Two rubber-jacketed motor cables, each 11 mm in diameter, come down from a moving lift and must be gripped where they reach the fixed frame. The lower half of the clamp exists: a block 64 mm wide and 20 mm long with sharp-edged half-round beds of 5 mm radius 13 mm either side of its middle and M4 threads 26 mm either side, 13 mm deep. Your piece closes it from above. The split runs through the cables' centres. The cables flex above the clamp at every stroke and must neither slip nor be cut. The fitter lays them in with their plugs already on. 200 a year.

Cables with plugs on cannot be threaded through a hole, so the cap lifts off and closes over them. Acetal is gentle on the jackets and mills cleanly from plate, and 200 a year does not justify a mould.

The outline follows the lower half, 64 by 20 mm, and is 13 mm high. Both beds have a 5 mm radius against the cables' 5.5, so over the middle 16 mm each jacket is squeezed by 0.5 mm when the halves meet, all round but for the rounded edges at the split. That gives the grip, and the closed split keeps the screws from crushing the cable. Above the beds 8 mm of acetal remains, and 6 mm at their rounded ends.

Sharp edges could cut the jackets: the cables flex over the beds' ends at every stroke, and the closing halves can nip a jacket that is 1 mm wider than its bed. So the beds have a 2 mm radius at their ends and 1 mm along the split, which opens their mouths to 11.8 mm and lets the 11 mm jackets in. The lower half's beds are still sharp and can cut the jackets from their side, so its designer is asked for the same two radii before the clamp is used.

Two M4 screws sit outside the cables in counterbores 4.5 mm deep, so their heads are sunk. A 20 mm screw then reaches 11.5 mm into the lower half's thread.

The part in FreeCAD (millimetres):

```python
"""Clamp cap. Y points up, with the split at Y = 133; X is 0 at the middle, and Z runs along the cables."""

import FreeCAD as App
import Part
from FreeCAD import Vector

CLAMP_T, CLAMP_X, CLAMP_SPLIT, CLAMP_OUT, CLAMP_SCREW_X, MOTOR_CABLE_D, CABLE_BITE = 20, 32, 133, 146, 26, 11, 0.5
SOCKET_X = 13
END_ROUND, SPLIT_ROUND = 2, 1  # radii on the beds' edges, to spare the jackets
CLEAR = {2.5: 2.9, 3: 3.4, 4: 4.5, 5: 5.5, 6: 6.6, 8: 9}
COUNTERBORE = {3: 6.5, 4: 8, 5: 10, 6: 11, 8: 15}


def counterbored(m, depth, sink, at):
    down = Vector(0, -1, 0)
    holes = []
    for point in at:
        holes.append(Part.makeCylinder(CLEAR[m] / 2, depth, point, down))
        holes.append(Part.makeCylinder(COUNTERBORE[m] / 2, sink, point, down))
    return holes


def block(x, y, z):
    """A box between pairs of coordinates."""
    return Part.makeBox(x[1] - x[0], y[1] - y[0], z[1] - z[0], Vector(x[0], y[0], z[0]))


CLAMP_SCREWS = [Vector(x, CLAMP_OUT, CLAMP_T / 2) for x in (-CLAMP_SCREW_X, CLAMP_SCREW_X)]
CLAMP_CAP_HOLES = counterbored(4, CLAMP_OUT - CLAMP_SPLIT, 4.5, CLAMP_SCREWS)


def cable_beds():
    return [Part.makeCylinder(MOTOR_CABLE_D / 2 - CABLE_BITE, CLAMP_T, Vector(x, CLAMP_SPLIT, 0))
            for x in (-SOCKET_X, SOCKET_X)]


cap = block((-CLAMP_X, CLAMP_X), (CLAMP_SPLIT, CLAMP_OUT), (0, CLAMP_T))
cap = cap.cut(cable_beds()).removeSplitter()

# the beds' ends, where the cables flex
bed_ends = [e for e in cap.Edges if isinstance(e.Curve, Part.Circle)]
cap = cap.makeFillet(END_ROUND, bed_ends)

# the beds' edges along the split; the round runs on along the split's edges at both ends of the cap
split_edges = [e for e in cap.Edges
               if isinstance(e.Curve, Part.Line)
               and e.BoundBox.ZLength > 1
               and abs(e.CenterOfMass.x) < CLAMP_SCREW_X]
cap = cap.makeFillet(SPLIT_ROUND, split_edges)

cap = cap.cut(CLAMP_CAP_HOLES)

result = cap
Part.show(result)
```
